- Turns a servo's potentiometer with its output gear. Any play here becomes steering error.
- Datum: inner end of a D-shaped socket in the steel gear, a shoulder round a 2.5 hole that runs on through the gear's shaft; millimetres.
- Socket: 4.6 diameter, 3.9 over the flat, 2.6 deep, held to ±0.04.
- Potentiometer shaft, plastic: 2.5 diameter, 1.8 over the flat. Its tip is 0.3 from the datum, and the flat is 2.6 long.
- The two flats face the same way when the servo is centred, and it must not be possible to assemble them otherwise.
- Load: the potentiometer's drag only, over ±97°.
- The gear, with this part in it, is lowered onto the potentiometer's shaft by hand.
- 30,000 a year.

The load is tiny, so play and orientation decide the shape. The key is a D outside and a D inside, with parallel flats, so gear and potentiometer go together only one way.

PA6 is soft enough to be squeezed into place at both fits, and moulding gives the small flats directly. The outside is 0.09 mm larger than the socket. With both held to ±0.04 mm, it stays tight even at the worst pairing.

A bore that was tight all round would be hard to push over the plastic shaft. It is therefore 0.25 mm larger than the shaft, and four crush ribs reach in, two on the flat and two on the round. Across the ribs it is moulded 0.08 mm under the shaft. Pressing the key into its socket narrows the bore by about 0.1 mm, so the ribs then grip by about 0.18 mm. At the tightest pairing the bore narrows by about 0.18 mm and may be moulded 0.04 mm small, which still leaves it 0.03 mm larger than the shaft. Only the ribs touch, and they take up the play with far less force than a bore tight all round.

The key is 2.4 mm long, inside the 2.6 mm socket, and overlaps the shaft by 2.1 mm. A 0.3 mm chamfer leads it in.

The part in FreeCAD (millimetres):

```python
"""Drive key. Its two flats are parallel. The chamfered end, at z = 2.4, is pressed in first and meets the datum, the socket's inner end; z = 0 is the key's outer end. Crush ribs leave no play between output and potentiometer."""

import FreeCAD as App
import Part
from FreeCAD import Vector

KEY_D = 4.6
KEY_FLAT = 3.9
KEY_L = 2.4
KEY_GRIP = 0.09
KEY_BORE_PLAY, KEY_BORE_GRIP = 0.25, 0.08  # across: the bore stays free of the potentiometer's shaft, and its crush ribs are tight
KEY_RIB_D, KEY_RIB_Y, KEY_RIB_ANGLE = 0.5, 0.75, 135  # two ribs on the flat, two on the round
POT_SHAFT_D = 2.5
POT_FLAT = 1.8


def flatted_shaft(diameter, over_flat, length, more=0):
    """A D with its flat toward +x, larger across by more."""
    shaft = Part.makeCylinder((diameter + more) / 2, length)
    flat_x = over_flat - (diameter - more) / 2
    return shaft.cut(Part.makeBox(diameter, diameter, length, Vector(flat_x, -diameter / 2, 0)))


rib_radius = (POT_SHAFT_D - KEY_BORE_GRIP + KEY_RIB_D) / 2
rib_x = rib_radius + POT_FLAT - POT_SHAFT_D

key = flatted_shaft(KEY_D, KEY_FLAT, KEY_L, KEY_GRIP)
key = key.makeChamfer(0.3, [e for e in key.Edges if e.CenterOfMass.z > KEY_L - 0.01])
key = key.cut(flatted_shaft(POT_SHAFT_D, POT_FLAT, KEY_L, KEY_BORE_PLAY))

ribs = []
for side in (1, -1):
    ribs.append(Part.makeCylinder(KEY_RIB_D / 2, KEY_L, Vector(rib_x, side * KEY_RIB_Y, 0)))
    round_rib = Part.makeCylinder(KEY_RIB_D / 2, KEY_L, Vector(rib_radius, 0, 0))
    ribs.append(round_rib.rotated(Vector(0, 0, 0), Vector(0, 0, 1), side * KEY_RIB_ANGLE))

result = key.multiFuse(ribs).removeSplitter()
Part.show(result)
```
